The idler pulley of a toothed-belt drive hangs in a holder that slides to tension the belt. At worst both strands pull it with 1,334 N together.

Measured from the pulley's axis: its fixed shaft is 10 mm in diameter and must not turn in the holder. Pulley and thrust washers are 29 mm long together and need 0.6 mm of float; the flanges are 30 mm across. The belt leaves toward the beam. On the opposite side two M4 screws, 11.1 mm above and below the axis and in the pulley's mid-plane, draw the holder outward through a wall whose inner face is 41.4 mm away. About 9 mm of that is wanted for take-up. The space is 52 mm high, ends 19 mm behind the axis, and has side covers 38.1 mm apart that must keep the holder square. It sits behind covers, in workshops that may be damp. Build quantity is 400 a year.

The belt wants an open side and the screws a closed one, so a U-shaped strap fits. Laser-cut and bent from sheet, it needs no tooling of its own and wastes less than milling a block.

The cheeks are 29.6 mm apart inside. With 4 mm sheet the outside is 37.6 mm, 0.25 mm from each cover, and the covers keep it square.

The web decides thickness and steel. Each cheek pulls with 667 N, 16.8 mm from the screws: 11.2 N m. The web is 32 mm high; less two M4 threads and a 5 mm centre hole, 19 mm is left, so the stress is 11,200 / (19 × 4² / 6) = 221 MPa. S355 carries that. At 3 mm it would be about 380 MPa and yield.

The web's outer face is 32 mm from the axis, which leaves 9.4 mm of take-up. The eyes are reamed in line to 9.97 mm, so the shaft presses in. Rounded noses end 11 mm behind the axis. Zinc plating keeps rust off.

The model, in CadQuery:

```python
"""Yoke. The idler's axis is Y; the web faces +X."""

import cadquery as cq

TENSION_Z = 11.1
YOKE_T, YOKE_R, YOKE_W, YOKE_H, YOKE_REACH, YOKE_NOSE, YOKE_HOLE = 4, 7.5, 37.6, 32, 32, 11, 5  # the covers keep it square
YOKE_EYE = 9.97
SIDES = (-1, 1)


def block(wall):
    return (
        cq.Workplane("XY", origin=(-YOKE_REACH / 2, 0, 0))
        .box(3 * YOKE_REACH - 2 * wall, YOKE_W - 2 * wall, YOKE_H)
        .edges("|Z")
        .fillet(YOKE_R + YOKE_T - wall)
    )


nose_x = YOKE_H / 2 - YOKE_NOSE
side = (
    cq.Workplane("XZ")
    .moveTo(nose_x, -YOKE_H / 2)
    .lineTo(nose_x + YOKE_REACH, -YOKE_H / 2)
    .lineTo(nose_x + YOKE_REACH, YOKE_H / 2)
    .lineTo(nose_x, YOKE_H / 2)
    .threePointArc((-YOKE_NOSE, 0), (nose_x, -YOKE_H / 2))
    .close()
    .moveTo(0, 0)
    .circle(YOKE_EYE / 2)
    .extrude(YOKE_W / 2, both=True)
)

yoke = (
    block(0)
    .cut(block(YOKE_T))
    .intersect(side)
    .copyWorkplane(cq.Workplane("YZ", origin=(YOKE_REACH, 0, 0)))
    .pushPoints([(0, s * TENSION_Z) for s in SIDES])
    .hole(4, YOKE_T)
    .pushPoints([(0, 0)])
    .hole(YOKE_HOLE, YOKE_T)
)

result = yoke
```
